The electronics of a palm-sized quadcopter need a lid that takes knocks from fingers and tables but lets learners see the board and its lamps. One per craft, 25 a year.

Datum: the craft's centre, x sideways, y to the rear. The lid sits on four nylon posts, 5.5 mm across flats, at (±26.5, ±9.5). M3 button screws with 5.7 mm heads hold it from above. The board below is 45 mm square, and its parts end well under the post tops.

Propeller discs come to 34.7 mm from the centre on the four diagonals, with the blades about 5 mm below the lid. Lid and screw heads together may rise no more than 7 mm above the posts. Users will tape up to 6 g of extras on at the middle. It should be light and look like the ice-lolly sticks it travels with.

Three crossed layers of 1.6 mm maple sticks, 4.8 mm in all, give the wanted look and weigh about 4.5 g, 3 g more than one layer. A stick is too narrow, so sticks jointed to 16 mm are glued edge to edge: four side by side for the top and bottom layers, three for the middle one. The layers are glued together, and the blank is then routed in one set-up, one layer deep at a pass.

The outline is 59 x 45 mm with 12 mm cut corners, which keeps it 6.4 mm from the propeller discs. With the screw heads it rises 6.5 mm above the posts, which the 7 mm allow.

Six windows show the board. The side rims are 6 mm wide, enough for the 5.7 mm heads, and the other rims are 5.5 mm. A spine of 22.6 x 10.6 mm in the middle takes the extras. Ribs 4 mm wide run from it to the four cut corners and to the front and rear rims. 

In the top and bottom layers the grain and the three glue lines run front to rear. One such layer alone wouldn't take knocks: its front and rear rims and its spine lie across the grain, and the posts stand 53 mm apart that way. Beside the middle rib, 5.5 + 10.6 + 5.5 = 21.6 mm of wood carries a push on the middle. At about 10 MPa across the grain it breaks at 4 x 10 x (21.6 x 1.6² / 6) / 53 = 7 N, and a finger easily gives 20 N.

So the middle layer has its grain sideways. At 90 MPa along the grain it alone bears 4 x 90 x (21.6 x 1.6² / 6) / 53 = 63 N in the middle, and 4 x 90 x (5.5 x 1.6² / 6) / 35 = 24 N on the 35 mm of the front or rear rim, even without the rib there. The slanted ribs lie at 45° to the grain of every layer, where maple bears about 18 MPa. They leave the spine 15.2 mm short of the posts, and there the two at each end, three layers thick, bear 2 x 2 x 18 x (4 x 4.8² / 6) / 15.2 = 73 N. The lid thus takes a finger's push. Two crossed layers alone would cup in damp or dry air; the third keeps the lid flat.

The posts' designer is asked for M3 x 12 cover screws in place of M3 x 8. They reach 12 - 4.8 = 7.2 mm into the posts, which are threaded 8 mm deep.

The model, in CadQuery:

```python
"""Cover. Three crossed layers of whole sticks, glued together and then routed."""

import math
import cadquery as cq

STICK_T = 1.6
COVER_T = 3 * STICK_T  # the middle layer's grain runs sideways, the outer two's from front to rear
CORNER_R = 0.7  # the router bit rounds the inside corners
DECK_L = 59
DECK_W = 45
DECK_CORNER = 12
ROOT_R = (DECK_L / 2 + DECK_W / 2 - DECK_CORNER) / math.sqrt(2)  # centre to a cut corner
DECK_R = 1  # the corners are sanded round
POST_X = 26.5
POST_Y = 9.5
SCREW_HOLE = 3.2  # clearance for M3
STRIP_W = 16  # a stick with both edges jointed; four side by side are an outer layer, and three the middle one
STRIP_COUNT = 4
SEAM_DEPTH = 0.1  # the hairline along each glue joint on top
RIM = 5.5
SIDE_RIM = 6
RIB = 4
SPINE_L = 22.6
SPINE_W = 10.6
FORK_X = 6.2  # where the slanted ribs' centre lines cross the spine's
FORK_ANGLE = 45


def octagon(length, width, corner):
    return cq.Workplane("XY").rect(length, width).extrude(COVER_T).edges("|Z").chamfer(corner)


POSTS = [(x * POST_X, y * POST_Y) for x, y in ((-1, -1), (-1, 1), (1, 1), (1, -1))]
SEAMS = [(k - STRIP_COUNT / 2) * STRIP_W for k in range(1, STRIP_COUNT)]


def cover_lattice():
    """The whole cover: a rim, a spine that forks at both ends, and a rib from front to rear."""
    inner_l, inner_w = DECK_L - 2 * SIDE_RIM, DECK_W - 2 * RIM
    inner_corner = (inner_l + inner_w) / 2 - (ROOT_R - RIM) * math.sqrt(2)
    windows = (
        octagon(inner_l, inner_w, inner_corner)
        .cut(cq.Workplane("XY").rect(SPINE_L, SPINE_W).extrude(COVER_T))
        .cut(cq.Workplane("XY").rect(RIB, DECK_W).extrude(COVER_T))
    )
    fork = cq.Workplane("XY").box(DECK_L / 2, RIB, COVER_T, centered=(False, True, False))
    for x in (-1, 1):
        for y in (-1, 1):
            angle = y * (90 - x * (90 - FORK_ANGLE))
            windows = windows.cut(fork.rotate((0, 0, 0), (0, 0, 1), angle).translate((x * FORK_X, 0, 0)))
    windows = windows.edges("|Z").fillet(CORNER_R)
    deck = octagon(DECK_L, DECK_W, DECK_CORNER).edges("|Z").fillet(DECK_R)
    return deck.cut(windows)


seams = (
    cq.Workplane("XZ")
    .pushPoints([(x, COVER_T) for x in SEAMS])
    .polygon(4, 2 * SEAM_DEPTH)
    .extrude(DECK_W, both=True)
)

cover = (
    cover_lattice()
    .faces(">Z")
    .workplane(origin=(0, 0, 0))
    .pushPoints(POSTS)
    .hole(SCREW_HOLE)
    .cut(seams)
)

result = cover
```
